Servos lie buried in the right wing and the right tail panel, with only their arms in the airstream. A removable cover closes each bay and shields the arm. Datum: the point on the skin's outside straight out from the arm's hub, whose shaft runs along u, 7 inside the skin; u outboard, v aft, depth outward from the skin, mm.

- Skin opening: u −9.3 to 47.3, v −33.3 to 19.3, corners R3.3. Outside flush with the skin; the seat behind lies 1 deeper. The tail panel is foam without a skin: there the same outline is a recess 0.3 deep in the bay's frame, the cover stands 0.7 proud of the frame, and depths count from the cover's outside.
- Screws, 2.2 tapping: (−5, −30), (44, −30), (44, 16), (10, 16).
- The arm's pin is 5 deep and its end reaches 7.8; it swings up to 37° each way.
- A 2 mm rod at u −5.5 runs aft from the pin, 4 to 6 deep at rest. Its bent end reaches u 3.5.
- Low drag at 15 m/s; comes off for service.
- 100 a year.

Most of the cover can be a flat plate; only the arm and rod need a bulge. I print both together in PA12, since a formed sheet would need a tool for a part the size of a matchbox.

The plate is 56 × 52 mm and 1 mm thick, 0.3 mm clear of the opening all round, with 2.4 mm screw holes.

The hood is 15 mm wide and 10.8 mm deep, with a 1.2 mm wall. Inside it is 9.6 mm deep, so the arm's end at 7.8 mm clears it by 1.8 mm. The rod's side has 0.8 mm. The front rises in a smooth curve from v −25 to keep the drag low, and the lower edges are rounded. The rear is open: the rod leaves there and moves freely. That is also why the fourth screw sits at u 10, beside the hood.

CAD program (FreeCAD, mm):

```python
"""Right servo cover, mirrored from the left one. From the brief's datum, Y runs aft (v) and Z inward from the skin (minus the depth). X runs outboard (u) in all the figures below, and inboard (-u) once the piece is mirrored at the end."""

import FreeCAD as App
import Part
from FreeCAD import Vector

BAY_COVER = (-9, 47, -33, 19)
BAY_SCREWS = ((-5, -30), (44, -30), (44, 16), (10, 16))
COVER_THICK = 1
HOOD = (-8.5, 6.5, -25, 10.8)
HOOD_WALL = 1.2


def plate(rectangle, thickness, radius):
    x0, x1, y0, y1 = rectangle
    box = Part.makeBox(x1 - x0, y1 - y0, thickness, Vector(x0, y0, 0))
    corners = [e for e in box.Edges if abs(e.CenterOfMass.z - thickness / 2) < 1e-4]
    return box.makeFillet(radius, corners)


def hood(wall):
    (x0, x1, front, depth), top = HOOD, COVER_THICK if wall else 0
    x, aft, bottom = x0 + wall, BAY_COVER[3], wall - depth
    start = Vector(x, front + 2.5 * wall, top)
    curve = Part.BezierCurve()
    curve.setPoles([start, Vector(x, front + 7 + wall, bottom), Vector(x, -10, bottom), Vector(x, 0, bottom)])
    lines = Part.makePolygon([Vector(x, 0, bottom), Vector(x, aft, bottom), Vector(x, aft, top), start])
    profile = Part.Wire([curve.toShape()] + lines.Edges)
    blister = Part.Face(profile).extrude(Vector(x1 - x0 - 2 * wall, 0, 0))
    edges = [
        e for e in blister.Edges
        if abs(e.CenterOfMass.z - bottom) < 1e-4 and abs(e.CenterOfMass.y - aft / 2) < 1e-4
    ]
    return blister.makeFillet(2.4 - wall, edges)


def make_left_servo_cover():  # its hood fairs the arm and the pushrod
    cover = plate(BAY_COVER, COVER_THICK, 3)
    cover = cover.fuse(hood(0)).removeSplitter()
    cover = cover.cut(hood(HOOD_WALL))
    for x, y in BAY_SCREWS:
        cover = cover.cut(Part.makeCylinder(2.4 / 2, COVER_THICK + 2, Vector(x, y, -1)))
    return cover.removeSplitter()


piece = make_left_servo_cover()

result = piece.mirror(Vector(0, 0, 0), Vector(1, 0, 0))
Part.show(result)
```
